This is the striking part of a small combat robot: it spins in a vertical plane and throws opponents upward. Three are needed a year.

Datum: the spin axis, and the hub face that the blade is bolted against.
- Hub: pilot 18.98 mm in diameter, 12.5 mm long; six M4 threads on a 26 mm circle, for screws 16 mm long with 6 mm of thread in the hub.
- Speed 16,650 rpm, while the robot closes at up to 3.9 m/s. It must run in balance.
- Hit: 2,700 N, against hard and soft armour.
- The floor is 66.5 mm below the axis, and comes 1 mm nearer in a hit. Two 7 mm ties stand 70.5 mm from the axis.
- A 5 mm lock pin, 25 mm from the axis, must block it.
- Every gram counts toward a class limit.

One tooth instead of two doubles the bite: 3.9 m/s over 277 turns a second is 14 mm. It reaches 63.5 mm, which leaves 2 mm to the floor in the middle of a hit.

The edge must stay sharp without chipping, so the blade is wear steel of 450 HB. The screws, with 6 mm in the hub, leave 10 mm for its thickness. The outline is laser-cut. The 19 mm bore and the 4.2 mm screw holes are then machined in one set-up, because the pilot has to centre the blade within 0.02 mm.

A counterweight of 48 mm radius lies opposite the tooth. Its window leaves a 6.5 mm rim, so the mass stays far out, where a gram stores the most energy. The curves of the back trim the balance. The lock pin stands well inside the counterweight's sweep, so the blade cannot turn past it.

The model, in CadQuery:

```python
"""Blade."""

from math import cos, radians, sin
import cadquery as cq

LEAD_IN = 0.3
BLADE_T = 10
SWEEP_R, TOOTH_ANGLES = 63.5, (211, 220)
WEIGHT_R, WEIGHT_ANGLES = 48, (-15, 102)
BLADE_THROAT = ((-4, 34), (-6, 22))
BLADE_HOOK = ((-32, -16), (-42, -26))
BLADE_HEEL = ((-39, -43.5), (-29, -39.5))
BLADE_BACK = ((-9, -24), (12, -13), (17.5, -6.5), (31, -4))  # balances the blade
BLADE_WINDOW, WINDOW_ANGLES, WINDOW_R, WINDOW_CORNER_R = ((31, 5), (0, 20)), (25, 78), 41.5, 4
HUB_SCREW_R, HUB_SCREWS, HUB_SCREW_START = 13, 6, 15
HUB_SCREW_HOLE = 4.2
BLADE_BORE = 19


def polar(r, angle):
    return (r * cos(radians(angle)), r * sin(radians(angle)))


def upright_edge(point):
    return cq.selectors.NearestToPointSelector((*point, BLADE_T / 2))


def blade_body():
    horn, corner = (polar(WEIGHT_R, a) for a in WEIGHT_ANGLES)
    tip, relief = (polar(SWEEP_R, a) for a in TOOTH_ANGLES)
    outline = (
        cq.Workplane("XY")
        .moveTo(*horn)
        .threePointArc(polar(WEIGHT_R, sum(WEIGHT_ANGLES) / 2), corner)
        .threePointArc(*BLADE_THROAT)
        .lineTo(*BLADE_HOOK[0])
        .threePointArc(BLADE_HOOK[1], tip)
        .threePointArc(polar(SWEEP_R, sum(TOOTH_ANGLES) / 2), relief)
        .threePointArc(*BLADE_HEEL)
        .threePointArc(*BLADE_BACK[:2])
        .lineTo(*BLADE_BACK[2])
        .threePointArc(BLADE_BACK[3], horn)
        .close()
        .extrude(BLADE_T)
        .edges(upright_edge(corner) + upright_edge(horn))
        .fillet(0.5)
    )
    rim_start, rim_end = (polar(WINDOW_R, a) for a in WINDOW_ANGLES)
    window = (
        cq.Workplane("XY")
        .moveTo(*rim_start)
        .lineTo(*BLADE_WINDOW[0])
        .lineTo(*BLADE_WINDOW[1])
        .lineTo(*rim_end)
        .threePointArc(polar(WINDOW_R, sum(WINDOW_ANGLES) / 2), rim_start)
        .close()
        .extrude(BLADE_T)
        .edges("|Z")
        .fillet(WINDOW_CORNER_R)
    )
    return outline.cut(window)


result = (
    blade_body()
    .faces("<Z")
    .workplane(origin=(0, 0, 0))
    .cskHole(BLADE_BORE, BLADE_BORE + 2 * LEAD_IN, 90)
    .faces(">Z")
    .workplane(origin=(0, 0, 0))
    .polarArray(HUB_SCREW_R, HUB_SCREW_START, 360, HUB_SCREWS)
    .hole(HUB_SCREW_HOLE)
)
```
